- The armrests of a couch are held by two locking gas springs. Turning this shaft by 25° must open both valves at once, from a hand paddle at either side.
- It turns inside a fixed sleeve of 21 mm bore, in two bushes of 20 mm bore at the sleeve's ends.
- Datum: the middle of the shaft. The paddles, 6 mm plates, sit flat on its end faces, which must be 296.5 mm to each side.
- The valve pins are 4 mm thick with rounded tips. They point at the shaft's axis, 90 mm to each side, and swing about it from level to 6° below as the armrests are set. At rest their tips stand 8 mm from the axis and must not be touched; to open, they are pushed out by 2 mm.
- The springs' thrust goes into the sleeve, not into this shaft.
- Used many times a day; 400 a year.

The shaft carries no thrust. It is a long cam that must turn freely and not wear where the pins slide.

Its diameter is the bushes' 20 mm, and the pins must end up on that surface, 10 mm from the axis. At rest they need a hollow. A drill's point makes one cheaply: a cone 3.4 mm deep leaves a tip at 8 mm untouched. As the shaft turns, the cone's flank lifts the pin, and at 25° it has reached the full diameter. The dimples are set 3° off, so that they face the pins at the middle of the springs' swing.

The pins slide on these flanks, so the steel is 42CrMo4, hardened at the dimples. The bar is sawn to 593 mm with stock, chamfered at both ends, spotted, tapped with two M4 holes in each end for the paddles, hardened, ground to size, stoned at the chamfers' edges and the dimples' rims, and blackened. Two screws, 10 mm apart, pass the paddles' torque without a key.

Both ends have a 1 mm chamfer. A sharp 20 mm end has no lead into a 20 mm bore, and would scrape the bushes' PTFE lining as the shaft is pushed in. The chamfer leaves each paddle a face 18 mm across, which reaches 2 mm beyond the M4 holes. Grinding leaves the chamfers' edges sharp, so they are rounded with a stone. The dimples' rims pass through a bush too, and are stoned smooth. They have no chamfer: it would widen the dimples, and the pins would reach the full diameter too late.

The model, in CadQuery:

```python
"""Release shaft. X runs along it from its middle; the valve pins come from +Z, and +Y is up."""

import cadquery as cq

SIDES = (-1, 1)
SLIM_TUBE = (25, 50, 3)
HINGE_FLANGE = 1.5
HUB_T = 10
END_PLAY = 0.5  # between each bush's flange and its paddle
ARM_SPRING_Y = 90
ARMREST_Y = 307
SHAFT_D, SHAFT_SCREWS = 20, [(-5, 0), (5, 0)]
LEAD_IN = 1  # chamfer at both ends, which spares the bushes' PTFE lining; its edge and the dimples' rims are stoned smooth
DIMPLE = 3.4
DIMPLE_ANGLE = 3
HANGER_Y = ARMREST_Y - (SLIM_TUBE[0] + HUB_T) / 2
SLEEVE_HALF = HANGER_Y + HUB_T / 2
RELEASE_HALF = SLEEVE_HALF + HINGE_FLANGE + END_PLAY


def turned(profile):
    """A solid of revolution about Z from corners (radius, z)."""
    return cq.Workplane("XZ").polyline(profile).close().revolve(360, (0, 0), (0, 1))


def dimples():
    """Where the release shaft is spotted with a drill's point, to cam the valve pins."""
    point = turned([(0, -DIMPLE), (DIMPLE / 0.6, 0), (0, 0)])
    return [
        point.translate((s * ARM_SPRING_Y, 0, SHAFT_D / 2)).rotate((0, 0, 0), (1, 0, 0), DIMPLE_ANGLE)
        for s in SIDES
    ]


def tapped_hole(d, depth):
    """A blind tapped hole down from z = 0, with the tap drill's run-on and point."""
    pitch = {2: 0.4, 4: 0.7, 5: 0.8, 6: 1, 8: 1.25}[d]
    core, floor = (d - pitch) / 2, -depth - 3 * pitch
    return turned([(0, floor - 0.6 * core), (core, floor), (core, -depth), (d / 2, -depth), (d / 2, 0), (0, 0)])


shaft = (
    cq.Workplane("YZ", origin=(-RELEASE_HALF, 0, 0))
    .circle(SHAFT_D / 2)
    .extrude(2 * RELEASE_HALF)
    .faces("<X or >X")
    .edges()
    .chamfer(LEAD_IN)
)
for dimple in dimples():
    shaft = shaft.cut(dimple)
for s in SIDES:
    hole = tapped_hole(4, 8).rotate((0, 0, 0), (0, 1, 0), s * 90)
    for z, y in SHAFT_SCREWS:
        shaft = shaft.cut(hole.translate((s * RELEASE_HALF, y, z)))

result = shaft
```
